An alternator's two-pole rotor turns at 3,000 rpm. Its two coils are wound round the poles and cross the ends of the steel core, where this part insulates and holds them.

- Datum: the core's end face and the shaft's axis.
- The poles are 52 mm wide. Each has a 4 mm hole in the end face, 42 mm from the axis.
- The shaft is up to 32 mm in diameter here, and free for 22 mm from the core.
- Each coil crosses the end in a bundle 17 mm deep along the shaft, between 17.6 and 33.7 mm from the axis, one on either side. A crossing weighs 0.1 kg.
- The wire is 0.8 mm, enamelled, and must not meet a sharp edge.
- Everything stays within 55 mm radius.
- It must insulate and not feed a fire.
- 6,000 a year.

At speed each crossing pulls outward with 0.1 x 0.0257 x 314² = 250 N, and the part has to hold it while insulating wire from steel. Flame-retardant PA6 with 30 % glass does both, and a mould gives all the features at once.

A 3 mm plate, 52 x 96 mm, covers the pole's end. Its outer edge is rounded to 2.7 mm, so the wire turns gently. A thin tube round the shaft, at least 0.1 mm clear of it, keeps the coils off the metal.

Outside each coil stands a shelf 17 mm long, 2.4 mm thick at its tip and 2.8 mm at its root. Spread over it, 250 N bends its root with 2.1 N m, or about 39 MPa even without help. Two ribs behind each shelf lower that.

Two pegs enter the core's holes and locate the part for winding. The walls have 0.6 to 1 degree of draft along the shaft, the way the mould opens.

CAD program (build123d, mm):

```python
"""Coil former. Sits on each end of the rotor core; its shelves hold the coils' ends against spinning out."""

from math import acos, atan2, cos, degrees, dist, radians, sin, tan
from build123d import *

CUT = Mode.SUBTRACT


def polar(r, angle, about=(0, 0)):
    return about[0] + r * cos(radians(angle)), about[1] + r * sin(radians(angle))


def ring_of(r, count, first=0):
    return [polar(r, first + 360 * k / count) for k in range(count)]


def corners(w, h, about=(0, 0)):
    return [(about[0] + i * w / 2, about[1] + j * h / 2) for i, j in ((1, -1), (1, 1), (-1, 1), (-1, -1))]


def joined(arcs):
    """The face inside a chain of arcs (start, middle, end) and points, with straight lines between them."""
    edges = []
    for arc, following in zip(arcs, arcs[1:] + arcs[:1]):
        if len(arc) > 1:
            edges.append(Edge.make_three_point_arc(*arc) if len(arc) == 3 else Edge.make_line(*arc))
        if (Vector(arc[-1]) - Vector(following[0])).length > 1e-6:
            edges.append(Edge.make_line(arc[-1], following[0]))
    face = Face(Wire(edges))
    return face if face.normal_at().Z > 0 else -face


def corner_arc(before, corner, after, r):
    a, b = (before - corner).normalized(), (after - corner).normalized()
    half = acos(a.dot(b)) / 2
    return corner + a * (r / tan(half)), corner + (a + b).normalized() * (r / sin(half) - r), corner + b * (r / tan(half))


def corner_cut(before, corner, after, size):
    if size > 0:
        return corner_arc(before, corner, after, size)
    return [corner - (p - corner).normalized() * size for p in (before, after)] if size else [corner]


def corner_cuts(points):
    p = [Vector(q[0], q[1]) for q in points]
    return [corner_cut(p[k - 1], p[k], p[(k + 1) % len(p)], sum(q[2:])) for k, q in enumerate(points)]


def outline(*points):
    """A polygon; a third number rounds that corner, or chamfers it if negative."""
    return joined(corner_cuts(points))


def belt(circles, inset=0):
    """The outline that runs anticlockwise round circles (u, v, r); a negative r is a hollow corner."""
    cs = [((u, v), r - inset) for u, v, r in circles]
    normals = [degrees(atan2(b[1] - a[1], b[0] - a[0]) - acos((ra - rb) / dist(a, b))) for (a, ra), (b, rb) in zip(cs, cs[1:] + cs[:1])]
    arcs = []
    for k, (centre, r) in enumerate(cs):
        turn = (normals[k] - normals[k - 1]) % 360 - (360 if r < 0 else 0)
        arcs.append([polar(r, normals[k - 1] + turn * f, centre) for f in (0, 0.5, 1)])
    return joined(arcs)


def box_circles(w, h, r, about=(0, 0)):
    return [(*p, r) for p in corners(w - 2 * r, h - 2 * r, about)]


def level_edges(solid, z):
    return [e for e in solid.edges() if all(abs(e.position_at(f).Z - z) < 1e-4 for f in (0, 0.5, 1))]


def inside_corners(solid):
    """The sharp, hollow edges of a solid."""
    sides = {}
    for face in solid.faces():
        for edge in face.edges():
            sides.setdefault(edge, []).append(face)
    return [e for e, faces in sides.items() if faces[0].normal_at(e @ 0.5).cross(faces[-1].normal_at(e @ 0.5)).dot(e % 0.5) < -0.2]


def blend(builder, r, where=lambda p: True):
    """Fillets the inside corners of a casting, forging or moulding; where picks them by their middles."""
    fillet([e for e in inside_corners(builder.part) if where(e @ 0.5)], r)


def drafted(plane, circles, root, tip, draft=1.5, edge=0):
    """A cast boss or core between two heights over a plane; it has its size at the tip and widens toward the root."""
    grow = abs(tip - root) * tan(radians(draft))
    if len(circles) == 1:
        u, v, r = circles[0]
        return plane * Pos(u, v) * Solid.revolve(Plane.XZ * outline((0, root), (r + grow, root), (r, tip, edge), (0, tip)), 360, Axis.Z)
    block = Solid.make_loft([Pos(0, 0, z) * belt(circles, inset).outer_wire() for z, inset in ((root, -grow), (tip, 0))], True)
    return plane * (block.fillet(edge, level_edges(block, tip)) if edge else block)


def draft_x(circles, root, tip, draft=1.5, edge=0):
    return drafted(Plane.YZ, circles, root, tip, draft, edge)


MOULD_BLEND = 0.8
LINER_T = 0.3
POLE_W = 52
SHOE_Z = 34
COIL_Z = 17.6
COIL_BUILD = 17
FORMER_T = 3
FORMER_PEGS = ring_of(42, 2, 90)

shelf = SHOE_Z - LINER_T + 1.4
with BuildPart() as former:
    add([draft_x(box_circles(POLE_W, 96, 11), 0, FORMER_T, 1, 2.7), draft_x([(0, 0, COIL_Z - 0.3)], 1, FORMER_T + COIL_BUILD, 0.6)])
    add([draft_x([(-20, s * shelf, 1.2), (20, s * shelf, 1.2)], 1, FORMER_T + COIL_BUILD, 0.6) for s in (-1, 1)] + [draft_x([(*p, 1.9)], 0, -5, 1) for p in FORMER_PEGS])
    add([draft_x([(y, s * (shelf + 0.3), 0.8), (y, s * 44, 0.8)], 1, FORMER_T + COIL_BUILD - 4, 0.6) for s in (-1, 1) for y in (-12, 12)])
    add(draft_x([(0, 0, 16.1)], 0, FORMER_T + COIL_BUILD, 0.6), mode=CUT)
    blend(former, MOULD_BLEND, lambda p: p.X > 1)

result = former.part
```
